The turning seam of a robot joint needs an outer seal against dust and splashes that a fitter can put on last, because the coupling screws are tightened through the open seam. The seal sits on a PTFE ring of 115.8 mm outside diameter and turns with it; measured along the axis from the flange rim that it rests against, the fixed housing's machined end face is 7.3 mm away and spans 58.1 to 60.2 mm radius. It turns up to a full turn each way at 180°/s with grease on the rubbing face, must wait on a 120 mm link while the screws are tightened, and should stay within 62 mm radius; 1,800 are needed a year.

It has to stretch, grip and rub in grease, so I mould it in NBR. The bore is 113.9 mm, which stretches by 1.7% on the PTFE ring and holds without glue. Waiting on the 120 mm link stretches it by about 5%, which the rubber takes easily.

The body is 3 mm thick and 6.1 mm wide, and stops 1.2 mm short of the housing so that it never drags. Only a lip crosses the gap. It is a wedge, 1 mm at its root and 0.4 mm at its tip, and stands 0.3 mm longer than the gap, so it bends lightly outward against the end face.

The lip is moulded at 58.45 mm radius. Stretching carries it out to 59.4 mm, inside the machined face. The wedge draws straight out of the mould, and the parting line lies on the body's shoulder, away from the sealing tip.

CAD program (OpenSCAD, mm):

```openscad
// Large flat ring. Z is the joint's axis, toward the housing: the flange rim that the ring rests against lies at z = -68.8,
// the housing's end face at z = -61.5.

$fn = 240;

seam = 60;
face = -70;
end = -61.5;
slide_r = 57.9;
stretch = 0.95;

LIP = 1.2;
SEAL_GAP = 1.2;
SEAL_PRESS = 0.3;
SEAL_INSET = 0.6;  // the tip of the flat ring's lip lies this far inside the seam once the ring is stretched on

chamfer = 0.3;

// As moulded, with the flash on the body's shoulder. The ring is stretched over the slide ring, and this carries its greased lip out onto
// the housing's machined end face. The lip, a wedge that draws straight out of the mould, bends outward against that face.
module flat_ring_profile() {
    bore = slide_r - stretch;
    root = end - SEAL_GAP;
    tip = end + SEAL_PRESS;
    lip = seam - SEAL_INSET - stretch;

    polygon([
        [bore, face + LIP],
        [seam - chamfer, face + LIP],
        [seam, face + LIP + chamfer],
        [seam, root],
        [lip + 0.1, root],
        [lip, tip],
        [lip - 0.4, tip],
        [lip - 0.9, root],
        [bore, root],
    ]);
}

rotate_extrude() flat_ring_profile();
```
